Keep soil out of the drive bays of a digging tractor from below, and come off for service with one spanner. 40 are needed a year. Datum: ground under the axle; x left, y rearward, z up.
- Side walls' inner faces are at x ±226.6, front wall's at y −566.6, tail wall's at 186.6. The front left corner is rounded inside at 28 mm.
- Ahead of a cross wall, whose rear face is at y −262, only the bay from x 60 to the left wall is closed; the rest stays open for a boom. The cross wall is 3.4 mm thick, runs from the right wall to x 60 and reaches down to z 191.
- Lengthwise walls at x 60 to 66.4 and, behind the cross wall only, at −66.4 to −60 end 1.9 mm above the underside.
- The underside runs 3 mm above the side walls' lower edge: z 179 to y −526, 130 from −465 to −395, 191 at −268, 190 at −177, 137 from −60 to 70, 197 at y 190.
- M8 threads at x 212, y −430, and at x ±212, y −222, 45 and 140 on the underside, each square to it.
- Water must leave below a chain wheel (138, −420) and along the axle.
- Carries only mud and splashes.

With no load but mud, thin sheet is enough: 1.9 mm S235, laser-cut and painted. The profile is seven shallow kinks, all parallel and right across the sheet, so a press brake makes it with one tool at a 2 mm inside radius. The kinks also stiffen a panel about 750 mm long.

In plan it is an L: full width behind the cross wall, one bay wide ahead of it. I leave 0.8 mm to the outer walls, behind the cross wall and beside its end, so it drops out even when the hull has pulled a little in welding. The cross wall reaches down past the sheet, so an edge at x 60, flush with the lengthwise wall, would touch its end with no gap at all, and could jam. That whole edge therefore lies at x 60.8, and still laps 5.6 mm under the lengthwise wall. The front corner repeats the 28 mm radius.

Seven 9 mm holes take the M8 bolts. Four 8 mm drains lie at the low places, one under the chain wheel and three along the axle line, because water that gets past the bearings or the deck would otherwise stand there.

CAD program (CadQuery, mm):

```python
"""Floor. It closes the motor bay and the chain case, and comes off for work on the travel motors and the slip hub; the boom's tunnel stays open below."""

import cadquery as cq

THIN = 1.9
WALL = 3.42
THIN_R = 2
CLEAR = {3: 3.2, 4: 4.5, 5: 5.5, 6: 6.6, 8: 9, 10: 11, 12: 13.5, 20: 20.3}
TYRE_R = 250
AXLE_Z = TYRE_R
HALF, FRONT_Y, TAIL_Y, HULL_TOP, CORNER_R = 230, -570, 190, 420, 28
INSIDE = HALF - WALL
KEEL = [(FRONT_Y, 179), (-526, 179), (-465, 130), (-395, 130), (-268, 191), (-177, 190), (-60, 137), (70, 137), (TAIL_Y, 197)]  # lower edge of the sides
FLOOR_LIFT, FLOOR_GAP, LUG_X = 3, 0.8, 212
FLOOR_BOLTS = [(LUG_X, -430)] + [(side * LUG_X, y) for side in (1, -1) for y in (-222, 45, 140)]
SPINE_X = 60
BULKHEAD_Y = -262
HEAD_Y = -420
ROW_PITCH = 13.92
TOOTH_T = 7
SLIP_X = 116
SLIP_FLANGE = 8
SLIP_LINING = 4
TRAVEL_X = 140
X = cq.Vector(1, 0, 0)
Z = cq.Vector(0, 0, 1)


def outline(corners):
    """A polygon; a corner's third number is its radius."""
    points = [c[:2] for c in corners]
    shape = cq.Sketch().polygon(points + points[:1])
    for corner in corners:
        if len(corner) > 2 and corner[2]:
            nearest = cq.selectors.NearestToPointSelector((*corner[:2], 0))
            shape = shape.reset().vertices(nearest).fillet(corner[2])
    return shape.reset()


def beside(points, gap):
    """The line that runs gap to the left of points."""
    ways = [(cq.Vector(b) - cq.Vector(a)).normalized() for a, b in zip(points, points[1:])]
    lefts = [Z.cross(w) for w in [ways[0], *ways, ways[-1]]]
    moved = [cq.Vector(p) + (a + b) * (gap / (1 + a.dot(b))) for p, a, b in zip(points, lefts, lefts[1:])]
    return [(p.x, p.y) for p in moved]


def bent(points, t, r):
    """The section of a bent sheet that lies to the left of points, with inside radius r."""
    left = [
        (cq.Vector(b) - cq.Vector(a)).cross(cq.Vector(c) - cq.Vector(b)).z > 0
        for a, b, c in zip(points, points[1:], points[2:])
    ]
    here = [(*p, k) for p, k in zip(points, [0, *[r + t if turn else r for turn in left], 0])]
    there = [(*p, k) for p, k in zip(beside(points, t), [0, *[r if turn else r + t for turn in left], 0])]
    return outline(here + there[::-1])


TEETH_HALF = (ROW_PITCH + TOOTH_T) / 2
MOTOR_CHAIN_X = SLIP_X + SLIP_FLANGE + SLIP_LINING + TEETH_HALF
FLOOR_LINE = beside(KEEL, FLOOR_LIFT)


def floor_end(line, gap=0):
    (y0, z0), (y1, z1) = line[-2:]
    y = TAIL_Y - WALL - gap
    return y, z0 + (z1 - z0) * (y - y0) / (y1 - y0)


def floor_line(gap=0):
    """The floor's underside; its rear end stops gap short of the tail wall."""
    return [(FRONT_Y + WALL, FLOOR_LINE[0][1]), *FLOOR_LINE[1:-1], floor_end(FLOOR_LINE, gap)]


def on_floor(x, y):
    """A plane on the floor's underside, with z pointing inward and x to the nearer side."""
    (y0, z0), (y1, z1) = next(pair for pair in zip(FLOOR_LINE, FLOOR_LINE[1:]) if y < pair[1][0])
    return cq.Plane((x, y, z0 + (z1 - z0) * (y - y0) / (y1 - y0)), X * x, (0, z0 - z1, y1 - y0))


front, side, tunnel = FRONT_Y + WALL + FLOOR_GAP, INSIDE - FLOOR_GAP, BULKHEAD_Y + FLOOR_GAP
edge = SPINE_X + FLOOR_GAP  # clear of the cross wall's end
plan = [(edge, front), (side, front, CORNER_R), (side, TAIL_Y), (-side, TAIL_Y), (-side, tunnel), (edge, tunnel)]

floor = (
    cq.Workplane("YZ", origin=(-side, 0, 0))
    .placeSketch(bent(floor_line(FLOOR_GAP), THIN, THIN_R))
    .extrude(2 * side)
    .intersect(cq.Workplane("XY").placeSketch(outline(plan)).extrude(HULL_TOP))
)
drains = (
    cq.Workplane("XY")
    .pushPoints([(MOTOR_CHAIN_X, HEAD_Y), (TRAVEL_X, 0), (0, 0), (-TRAVEL_X, 0)])
    .circle(4)
    .extrude(AXLE_Z)
)
floor = floor.cut(drains)
for x, y in FLOOR_BOLTS:
    floor = floor.cut(cq.Workplane(on_floor(x, y)).cylinder(3 * THIN, CLEAR[8] / 2))

result = floor
```
